The lid of a small toy gearbox closes the case, steadies the free ends of two gear pins and carries the wheel axle on its left side. Positions are (y, z) from the axle line, and heights are from the case's rim, outward.

- Case outline: taut round circles of radius 8.0 at (0, 0), 7.4 at (5.3, 9.8), 7.6 at (−1.0, 14.0), 7.6 at (−4.1, 7.1), and 2.1 at the two screws.
- Screws: 2 mm tapping, at (9.2, 1.25) and (−9.8, 14.55).
- Pins: 1 mm, at (−1.0, 14.0) and (−4.1, 7.1), fixed in the case, ending at height 1.2.
- The gear on the first pin ends at −3.0, the one on the second at −0.2. Both need a little end play.
- Axle: 2.4 mm journal; the left wheel's hub begins at 6.0.
- A frame wall at heights 4.7 to 5.8 has a 4.76 mm hole for this bearing.
- Greased inside, closed to hair.
- It is fitted by hand over pins and axle together; 200,000 are needed yearly.

Three shafts must find their holes in one push when a person puts this lid on: the axle first, then the first pin with 4.0 mm still to go, then the second with 1.2 mm. The pins are already pressed into the case, so here their holes are 1.04 mm, a slip fit, with a small lead-in.

The lid is a 1.2 mm ABS plate, moulded, with pins in the core for the blind holes and the axle's bore. The gear pins end level with its outer face, so a 1 mm boss outside closes each hole and keeps grease in and hair out. Inside, a boss 2.8 mm tall reaches down toward the first gear and stops 0.2 mm short of it. The second gear runs against the plate itself, with the same gap.

A 4.6 mm tube carries the axle through the frame wall and ends at 5.85 mm, 0.15 mm short of the wheel's hub. Only the last 2.5 mm is bored to 2.5 mm, so the axle is held next to the wheel and rubs nowhere else.

The model, in build123d:

```python
"""Gear cover. The case's rim is at x = 10.3 and outward is +x; the axle line is at y = 0, z = 11.25."""

import math
from build123d import *

RIB = 1.0
RIB_DRAFT = 0.6
GAP = 0.05
CLEAR_D = 2.2
BOSS_D = 4.2
WHEEL_D = 22.5
WHEEL_X = 16.9
AXLE_Z = WHEEL_D / 2
AXLE_RUN = 2.5
HUB_OUT = 0.6  # the left wheel's hub stands out this far from the wheel's inner face, toward the gear case
MODULE = 0.4
SHIFT = 0.4
MOTOR_TEETH, FIRST_TEETH, SECOND_TEETH, OUTPUT_TEETH = 8, (30, 8), (30, 9), 32
SECOND_WAY, FIRST_WAY, MOTOR_WAY = 120, 66, -34  # from each shaft to the next, from +y toward +z
GEAR_PIN_D = 1
GEAR_PIN_L = 10
END_PLAY = 0.2
CASE_X, COVER_X, CASE_T, CASE_WALL = 1.5, 10.3, 1.2, 1.0
FIRST_X = (3.1, 4.7, 7.3)
CASE_SCREWS = [(9.2, 12.5), (-9.8, 25.8)]  # y, z
TUBE_D = 4.6
COVER_TUBE_X = WHEEL_X - HUB_OUT - 0.15
MOTOR_D = 12


def step(start, length, angle):
    return (start[0] + length * math.cos(math.radians(angle)), start[1] + length * math.sin(math.radians(angle)))


AXLE = (0, AXLE_Z)
SECOND = step(AXLE, MODULE * (OUTPUT_TEETH + SECOND_TEETH[1]) / 2, SECOND_WAY)
FIRST = step(SECOND, MODULE * (SECOND_TEETH[0] + FIRST_TEETH[1]) / 2, FIRST_WAY)
MOTOR = step(FIRST, MODULE * (FIRST_TEETH[0] + MOTOR_TEETH) / 2, MOTOR_WAY)


def facing(point, way, x_way=None):
    return (Plane(point, x_way, way) if x_way else Plane(point, z_dir=way)).location


def turned(*profile):
    """A solid of revolution about z from (radius, z) corners."""
    return Solid.revolve(Face(Wire.make_polygon([(r, 0, z) for r, z in profile])), 360, Axis.Z)


def bore(d, depth, draft=RIB_DRAFT, lead=0.3):
    """A cored hole from z = 0 down, with a lead-in."""
    r = d / 2
    return turned((0, 0), (r + lead, 0), (r, -lead), (r - (depth - lead) * math.tan(math.radians(draft)), -depth), (0, -depth))


def belt(circles):
    """The taut outline round circles (centre, radius), given anticlockwise."""
    ways = [math.degrees(math.atan2(q[1] - p[1], q[0] - p[0]) - math.acos((r - s) / math.dist(p, q))) for (p, r), (q, s) in zip(circles, circles[1:] + circles[:1])]
    edges = []
    for k, (centre, r) in enumerate(circles):
        arrive, leave = ways[k - 1], ways[k]
        following, s = circles[(k + 1) % len(circles)]
        edges.append(Edge.make_three_point_arc(step(centre, r, arrive), step(centre, r, arrive + (leave - arrive) % 360 / 2), step(centre, r, leave)))
        edges.append(Edge.make_line(step(centre, r, leave), step(following, s, leave)))
    return Face(Wire(edges))


def tip_radius(teeth):
    return MODULE * (teeth / 2 + (1.12 if teeth < 17 else 1 - SHIFT))


def gear_circles(more):
    return [(AXLE, tip_radius(OUTPUT_TEETH) + 0.35 + more), (MOTOR, MOTOR_D / 2 + CASE_T - CASE_WALL + 0.2 + more),
            (FIRST, tip_radius(FIRST_TEETH[0]) + 0.35 + more), (SECOND, tip_radius(SECOND_TEETH[0]) + 0.35 + more)]


def case_outline(more=0):
    axle, motor, first, second = gear_circles(CASE_WALL + more)
    low, high = [(screw, BOSS_D / 2 + more) for screw in CASE_SCREWS]
    return belt([axle, low, motor, first, high, second])


outside, pin_end = COVER_X + CASE_T, CASE_X + GEAR_PIN_L + 0.2
with BuildPart() as part:
    with BuildSketch(Plane.YZ.offset(COVER_X)):
        add(case_outline())
        with Locations(*CASE_SCREWS):
            Circle(CLEAR_D / 2, mode=Mode.SUBTRACT)
    extrude(amount=CASE_T)
    with BuildSketch(Plane.YZ.offset(COVER_X)):
        with Locations(FIRST):
            Circle(1.7)
    extrude(amount=FIRST_X[2] + END_PLAY - COVER_X)
    with BuildSketch(Plane.YZ.offset(outside)):
        with Locations(FIRST, SECOND):
            Circle(1.5)
    extrude(amount=RIB, taper=5)
    for pin, start in ((FIRST, FIRST_X[2] + END_PLAY), (SECOND, COVER_X)):
        with Locations(facing((start, *pin), (-1, 0, 0))):
            add(bore(GEAR_PIN_D + 0.04, pin_end - start, 0, 0.15), mode=Mode.SUBTRACT)
    with Locations(facing((0, *AXLE), (1, 0, 0))):
        add(turned((0, outside), (TUBE_D / 2 + GAP, outside), (TUBE_D / 2, COVER_TUBE_X), (0, COVER_TUBE_X)))
        add(turned((0, COVER_X), (1.42, COVER_X), (1.39, COVER_TUBE_X - 3), (AXLE_RUN / 2, COVER_TUBE_X - 2.5), (AXLE_RUN / 2, COVER_TUBE_X), (0, COVER_TUBE_X)), mode=Mode.SUBTRACT)

result = part.part
```
